A vacuum chamber's lid swings 40° on two hinges, up to 150 times an hour. This is the fixed half of one hinge, standing on the machine's floor plate. Sizes are from the pin's axis, which lies level, 24 mm above the plate.

- **Pin:** 10 mm steel. It should stand still here and turn only in the lid's bushes.
- **Lid's lug:** 42 mm wide over its two bronze bush flanges, centred on the block. It reaches 12 mm below the axis and must swing freely, with little side play.
- **Lid's rear wall:** carries the lug and runs past both sides of the block. With the lid shut it stands upright, 12 mm in front of the axis, and it swings about that axis with the lug.
- **Plate:** flat aluminium. In front, a raised floor begins 11 mm from the axis; behind, the plate ends at 43 mm.
- **Load:** one lid cylinder at 7 bar, 491 mm² x 0.7 = 344 N, taken as 345 N, in any direction square to the pin.

Splashes of electrolyte are possible. With two to a machine, we need 400 a year.

The pin needs support on both sides of the lug, so the block is a clevis, milled in one piece from 6061-T6 and anodised. Both cheeks are drilled and reamed in line.

- **Gap:** 42.6 mm, which gives the lug 0.6 mm of side play.
- **Cheeks:** 10 mm thick. The pin bears on each with 345 / 2 / (10 x 10) = 1.7 MPa. Their tops are rounded to 10 mm about the axis, so the lid's rear wall clears them by 2 mm as it swings; square corners would hit it.
- **Foot:** 10 mm thick, so its top lies 14 mm below the axis and clears the lug by 2 mm. It starts 10 mm in front of the axis, just short of the raised floor, and runs 30 mm back.
- **Screws:** two M6, 21 mm behind the axis, as there is no room in front. At worst the pin pulls up and back. The foot then tips on its rear edge, 38.4 mm from the axis, and the screws take 345 x 38.4 / 9 = 1.47 kN, or 0.74 kN each.
- **Pin lock:** an M4 set screw through one cheek stops the pin from turning and wearing the aluminium.

The part in CadQuery (millimetres):

```python
"""Hinge block. A clevis on the deck, about its pin."""

import cadquery as cq

CLEAR = {3: 3.4, 4: 4.5, 5: 5.5, 6: 6.6, 8: 9, 10: 11}  # ISO 273
ROOT_R = 3
BASE_FOOT = (38, 32, 20, 6, 5.6)
BASE_H = 70
BASE_FOOT_H = BASE_FOOT[2]
BASE_TOP = BASE_FOOT_H + BASE_H
DECK_T = 14
DECK_Z = BASE_TOP + DECK_T
HINGE_Z = 128
PIN_D = 10
BUSH_FLANGE_T = 3
LUG_W = 36
CLEVIS_GAP, CHEEK_T, CHEEK_R = LUG_W + 2 * BUSH_FLANGE_T + 0.6, 10, 10
CLEVIS_W = CLEVIS_GAP + 2 * CHEEK_T
HINGE_FOOT_L, HINGE_FOOT_T = 40, 10
HINGE_SCREWS = [(-22, 21), (22, 21)]  # across, behind the pin
HINGE_SOLE = DECK_Z - HINGE_Z
PIN_LOCK = ((CLEVIS_GAP + CHEEK_T) / 2, CHEEK_R, 0)

foot_top = HINGE_SOLE + HINGE_FOOT_T
block = (
    cq.Workplane("YZ")
    .moveTo(-CHEEK_R, HINGE_SOLE)
    .lineTo(HINGE_FOOT_L - CHEEK_R, HINGE_SOLE)
    .lineTo(HINGE_FOOT_L - CHEEK_R, foot_top)
    .lineTo(CHEEK_R + ROOT_R, foot_top)
    .tangentArcPoint((CHEEK_R, foot_top + ROOT_R), relative=False)
    .lineTo(CHEEK_R, 0)
    .threePointArc((0, CHEEK_R), (-CHEEK_R, 0))
    .close()
    .moveTo(0, 0)
    .circle(PIN_D / 2)
    .extrude(CLEVIS_W / 2, both=True)
)

gap = cq.Workplane("XY", origin=(0, 0, foot_top)).box(
    CLEVIS_GAP, HINGE_FOOT_L, HINGE_FOOT_L, centered=(True, True, False)
)
screws = (
    cq.Workplane("XY", origin=(0, 0, foot_top))
    .pushPoints(HINGE_SCREWS)
    .circle(CLEAR[6] / 2)
    .extrude(-HINGE_FOOT_T)
)
# tapped into the bore: a set screw keeps the pin from turning in the cheeks
pin_lock = cq.Workplane("XZ", origin=PIN_LOCK).circle(4 / 2).extrude(CHEEK_R)

result = block.cut(gap).cut(screws).cut(pin_lock)
```
